On the left of a drone's nose, this part carries one side of a 7 g camera and shields it from vibration and hard landings. It hangs on a round standoff, 5 mm across and 25 mm tall, between two plates. From the standoff's axis, the camera's side face is 6 mm inboard, and its M2 pivot screw is 6 mm toward the tail and 14.15 mm below the upper plate; a 5 mm wave washer and the screw's head lie on the outer side. The pilot tilts the camera by hand from 14 degrees down to 40 up, and friction must keep the setting. Propeller tips pass 9.8 mm from the standoff's axis on the outboard side. Yearly need: 2,000.

A soft part can be mount, damper and friction brake at once, so I mould the cheek in TPU.

A sleeve 22 mm tall grips the standoff. Its bore is 4.9 mm, 0.1 mm tight on the post, with a small lead-in at the foot so that a hand can push it on. Outside it is 8.4 mm, which leaves 5.6 mm to the propeller tips.

From the sleeve a flat web, 2.5 mm thick, runs back along the camera's side and ends 4 mm behind the pivot. The screw squeezes this web against the camera, and that pressure holds the tilt. The wave washer's spring keeps it up as the TPU settles. The hole is 2.2 mm.

The washer and the screw's head go in past the sleeve and would catch on it. A 5.4 mm round recess, cut outward from the web, makes room for them and for the key.

The part in CadQuery (millimetres):

```python
"""Left cheek. The origin is on the standoff's axis at the sleeve's foot, 22 below the upper plate; x points outboard, y to the tail, z up."""

import cadquery as cq

HEAD_H = 1.65
CLAMP_T = 3
ARM_T = 5
BOTTOM_T = 3
STANDOFF_L = 25
CLAMP_Z = HEAD_H
ARM_Z = CLAMP_Z + CLAMP_T
ARM_TOP = ARM_Z + ARM_T
DECK = ARM_TOP + BOTTOM_T
TOP_Z = DECK + STANDOFF_L
M2_CLEAR = 2.2
NOSE_POST = (15.5, -73)
CAMERA_W = 19
PIVOT_Y = -67
PIVOT_Z = 23.5
SLEEVE_D, SLEEVE_BORE, SLEEVE_LEAD_IN = 8.4, 4.9, 0.4  # a hand pushes the soft sleeves over the standoffs
CHEEK_H, CHEEK_T, CHEEK_BACK, HEAD_ROOM = 22, 2.5, 4, 5.4

CHEEK_FACE = CAMERA_W / 2 - NOSE_POST[0]  # from the standoff's axis
CHEEK_PIVOT = (PIVOT_Y - NOSE_POST[1], PIVOT_Z - TOP_Z + CHEEK_H)


def sleeve_mouth():
    """The lead-in at the foot of a sleeve's bore."""
    return (
        cq.Workplane("XZ")
        .polyline([(0, 0), (SLEEVE_BORE / 2 + SLEEVE_LEAD_IN, 0), (SLEEVE_BORE / 2, 2 * SLEEVE_LEAD_IN), (0, 2 * SLEEVE_LEAD_IN)])
        .close()
        .revolve(360, (0, 0), (0, 1))
    )


r, inner, outer, back = SLEEVE_D / 2, CHEEK_FACE, CHEEK_FACE + CHEEK_T, CHEEK_PIVOT[0] + CHEEK_BACK
web = (
    cq.Workplane("XY")
    .polyline([(inner, back), (outer, back), (outer, 0), (-1, 0), (-1, -r + 0.6), (inner, -1.8)])
    .close()
    .extrude(CHEEK_H)
)
web = web.edges("|Z").edges("<X").edges("<Y").fillet(1.5)
web = web.edges("|Z").edges(">Y").fillet(1)

pivot = cq.Workplane("YZ", origin=(outer, *CHEEK_PIVOT))

result = (
    cq.Workplane("XY")
    .circle(r)
    .extrude(CHEEK_H)
    .union(web)
    .cut(cq.Workplane("XY").circle(SLEEVE_BORE / 2).extrude(CHEEK_H))
    .cut(sleeve_mouth())
    .cut(pivot.circle(M2_CLEAR / 2).extrude(-CHEEK_T))
    .cut(pivot.circle(HEAD_ROOM / 2).extrude(2 * SLEEVE_D))
)
```
